The frame encloses a 0.55 kW motor and sheds its heat, with an estimated 136 W from the winding. Distances are from the front end, radii from the motor's axis, in mm.

- Stator core: steel, 108.09 across, from 30 to 105, inserted from the rear. Torque 3.9 Nm. A groove 4.3 wide and 1.9 deep runs the length of its underside.
- Front shield: register 106.02 across, 4 deep. Rear shield, at 140: 108.02 across, 4 deep.
- Four M5 tie bolts outside the bore, radius 62, at 45° to the vertical.
- Terminal box, below: seat at radius 73, four M4 on 52 lengthwise x 46, centred at 108. The leads come out at 126 in a bundle that needs 16 lengthwise x 26. Earth screw M4 at 106, radius 65.5.
- Two lever clips with M3 screws, on one side at 30 and 110, radius 67.
- Rating plate, on the other side: seat at radius 67 from 20 to 120, three 2.5 mm holes at 30, 70 and 110.

A fan at the rear blows air forward, out to radius 70.5. Dust and splashes, IP54. Yearly need: 5,000.

Heat has to pass from the core into the air stream, so the frame is aluminium with fins along the flow. It is die cast in A380, so the thin fins need no machining.

There are seven fins on each of four sides, parallel within a side so that one slide can draw them. They thin to 1.8 mm at the tips and reach a radius of 70.5 mm, the edge of the air stream. The corners between the groups stay open for the tie bolts.

The 108 mm rear bore steps down to 106 mm at 30 mm, which stops the core. The wall over the core is 3.5 mm thick. It is shrunk on by 0.09 mm.

Over this diameter aluminium grows about 0.001 mm per kelvin more than steel, so 60 K takes away 0.06 mm of the grip. A hole for a 4 mm pin lets the core be keyed as well.

The part in CadQuery (millimetres):

```python
"""Frame."""

import cadquery as cq
from math import hypot, radians, tan

DRAFT = 1.5
PITCH = {3: 0.5, 4: 0.7, 5: 0.8, 6: 1, 8: 1.25, 10: 1, 12: 1.75, 16: 1.5}  # thread pitches by size; this part uses M3 and M4
FRAME_X = 171
FRAME_L = 140
TIE_R = 62
TIE_LUG = 6
FRAME_BORE, BARREL_R, FIN_R, FIN_PITCH, FINS, FIN_TIP = 108, 57.5, 70.5, 11.5, 7, 1.8
LABEL, LABEL_R, LABEL_HOLES = (20, 120), 67, (30, 70, 110)  # seats for the rating plate
EJECTOR_PADS, FIN_NOTCH = (23, 75), 10
PAD_Z, PAD_L, PAD_W, PAD_X, PAD_SCREWS, WINDOW = 108, 62, 56, 73, (52, 46), (126, 16, 26)
BOND_X = 65.5
BOND_Z = 106
CLIP_HOLES = LABEL_HOLES[::2]
FRONT_BORE = 106
CORE_X = 201
PIN_D, PIN_L, PIN_Z = 4, 5, 90  # under the terminal box: keys the core by a groove in its back


def turned(*points):
    """A solid of revolution about Z through (radius, z) corners."""
    return cq.Workplane("XZ").polyline(points).close().revolve(360, (0, 0, 0), (0, 1, 0)).val()


def tap_depths(grip, d):
    """Thread and hole for a screw that enters by grip."""
    return grip + 1.5 * PITCH[d], grip + 3.5 * PITCH[d]


def tapped(d, grip):
    """A blind tapped hole down from z = 0, ending in the drill's point."""
    (thread, hole), core = tap_depths(grip, d), (d - PITCH[d]) / 2
    return turned((0, 0), (d / 2, 0), (d / 2, -thread), (core, -thread), (core, -hole), (0, -hole - core * tan(radians(20))))


def quartered(part):
    """The part repeated at each quarter turn about Z."""
    half = part.union(part.rotate((0, 0, 0), (0, 0, 1), 180))
    return half.union(half.rotate((0, 0, 0), (0, 0, 1), 90))


def pad_section(grow):
    """The terminal box pad, grown by its draft."""
    return cq.Sketch().rect(PAD_W + 2 * grow, PAD_L + 2 * grow).vertices().fillet(5 + grow)


def hollow_section(inset):
    """The hollow in the pad, clear of the screw bosses, shrunk by its draft."""
    return (
        cq.Sketch()
        .rect(PAD_W - 6 - 2 * inset, PAD_L - 6 - 2 * inset)
        .rarray(PAD_SCREWS[1], PAD_SCREWS[0], 2, 2)
        .circle(3.8 + inset, mode="s")
        .reset()
        .clean()
    )


def frame_casting():
    """The finned frame before it is bored; +x is toward the terminal box."""
    last, (l0, l1), lean = (FINS - 1) / 2 * FIN_PITCH, LABEL, tan(radians(DRAFT))

    seats = cq.Workplane(
        obj=turned((LABEL_R, l0 + 1), (FIN_R + 1, l0 - 1), (FIN_R + 1, l1 + 1), (LABEL_R, l1 - 1))
    ).intersect(
        cq.Workplane("XY").pushPoints([(0, FIN_R), (0, -FIN_R)]).box(2 * last - FIN_PITCH, FIN_R, 3 * FRAME_L)
    )

    notches = cq.Workplane(
        obj=turned((LABEL_R - 2, -1), (FIN_R + 1, -1), (FIN_R + 1, FIN_NOTCH + 6), (LABEL_R - 2, FIN_NOTCH))
    ).intersect(
        cq.Workplane("XY").rarray(2 * last, 2 * FIN_R, 2, 2).box(5, FIN_R - 20, 3 * FRAME_L)
    )

    lands = cq.Workplane(
        obj=turned((BARREL_R - 1, 0), (TIE_R + 6, 0), (TIE_R + 6, TIE_LUG - 0.5), (BARREL_R - 1, TIE_LUG + 0.5))
    )
    for z in EJECTOR_PADS:
        lands = lands.union(turned((BARREL_R - 1, z - 2), (BARREL_R + 1, z), (BARREL_R + 1, z + 18), (BARREL_R - 1, z + 20)))
    corner = (
        cq.Workplane("XY", origin=(0, 0, -1))
        .polyline([(last + 4, last + 4), (FIN_R, last + 5), (FIN_R, FIN_R), (last + 5, FIN_R)])
        .close()
        .extrude(FRAME_L)
    )
    lands = lands.intersect(quartered(corner))

    depth = 24
    inward = cq.Location((0, 0, -depth))
    pad = (
        cq.Workplane("YZ", origin=(PAD_X, 0, PAD_Z))
        .placeSketch(pad_section(0), pad_section(depth * lean).moved(inward))
        .loft()
    )
    hollow = (
        cq.Workplane("YZ", origin=(PAD_X + 1, 0, PAD_Z))
        .placeSketch(hollow_section(0), hollow_section(depth * lean).moved(inward))
        .loft()
        .cut(cq.Workplane("XY").circle(BARREL_R).extrude(FRAME_L))
    )

    fins = cq.Workplane("XY")
    for k in range(FINS):
        y = k * FIN_PITCH - last
        tip = (FIN_R ** 2 - y * y) ** 0.5
        fins = fins.polyline([
            (tip - 20, y - FIN_TIP / 2 - 20 * lean),
            (tip + 1, y - FIN_TIP / 2 + lean),
            (tip + 1, y + FIN_TIP / 2 - lean),
            (tip - 20, y + FIN_TIP / 2 + 20 * lean),
        ]).close()
    fins = fins.extrude(FRAME_L)

    body = (
        cq.Workplane("XY")
        .circle(BARREL_R)
        .extrude(FRAME_L)
        .union(quartered(fins))
        .intersect(cq.Workplane("XY").circle(FIN_R).extrude(FRAME_L))
    )
    body = (
        body.edges("|Z")
        .filter(lambda e: hypot(e.Center().x, e.Center().y) > LABEL_R and abs(e.Center().y) > 0.1)
        .fillet(FIN_TIP / 4)
    )

    boss = turned((0, 0), (3.5, 0), (3, FIN_R - BARREL_R), (0, FIN_R - BARREL_R))
    for side in (-1, 1):
        for z in LABEL_HOLES:
            body = body.union(boss.moved(cq.Location((0, side * (BARREL_R - 2), z), (-90 * side, 0, 0))))

    bond = turned((0, 0), (4.5, 0), (4, BOND_X - BARREL_R + 1), (0, BOND_X - BARREL_R + 1))
    return (
        body.cut(seats)
        .cut(notches)
        .union(lands)
        .union(pad)
        .cut(hollow)
        .union(bond.moved(cq.Location((BARREL_R - 1, 0, BOND_Z), (0, 90, 0))))
    )


def frame_bore():
    """(radius, z) from the rear: the rear shield's register and the core's seat, a shoulder, the front shield's register."""
    r, front, step = FRAME_BORE / 2, FRONT_BORE / 2, CORE_X - FRAME_X
    return [(r + 0.5, FRAME_L), (r, FRAME_L - 0.5), (r, step), (front, step), (front, 0.5), (front + 0.5, 0)]


part = frame_casting().cut(turned((0, FRAME_L), *frame_bore(), (0, 0)))
part = part.cut(cq.Workplane("XY").polarArray(TIE_R, 45, 360, 4).circle(5.5 / 2).extrude(TIE_LUG + 1))

label_hole = turned((0, 1), (1.25, 1), (1.25, -6), (0, -6.5))
for z in LABEL_HOLES:
    for side in (-1, 1):
        part = part.cut(label_hole.moved(cq.Location((0, side * LABEL_R, z), (-90 * side, 0, 0))))
for z in CLIP_HOLES:
    part = part.cut(tapped(3, 4.5).moved(cq.Location((0, LABEL_R, z), (-90, 0, 0))))

box_screw = tapped(4, 8)
part = part.cut(
    cq.Workplane("YZ", origin=(PAD_X, 0, PAD_Z))
    .rarray(PAD_SCREWS[1], PAD_SCREWS[0], 2, 2)
    .eachpoint(lambda loc: box_screw.moved(loc), True)
)
part = part.cut(tapped(4, 6.5).moved(cq.Location((BOND_X, 0, BOND_Z), (0, 90, 0))))
part = part.cut(cq.Workplane("YZ", origin=(PAD_X, 0, WINDOW[0])).slot2D(WINDOW[2], WINDOW[1]).extrude(-22))
part = part.cut(cq.Workplane("YZ", origin=(BARREL_R - PIN_L, 0, PIN_Z)).circle(PIN_D / 2).extrude(PIN_L + 1))

result = part
```
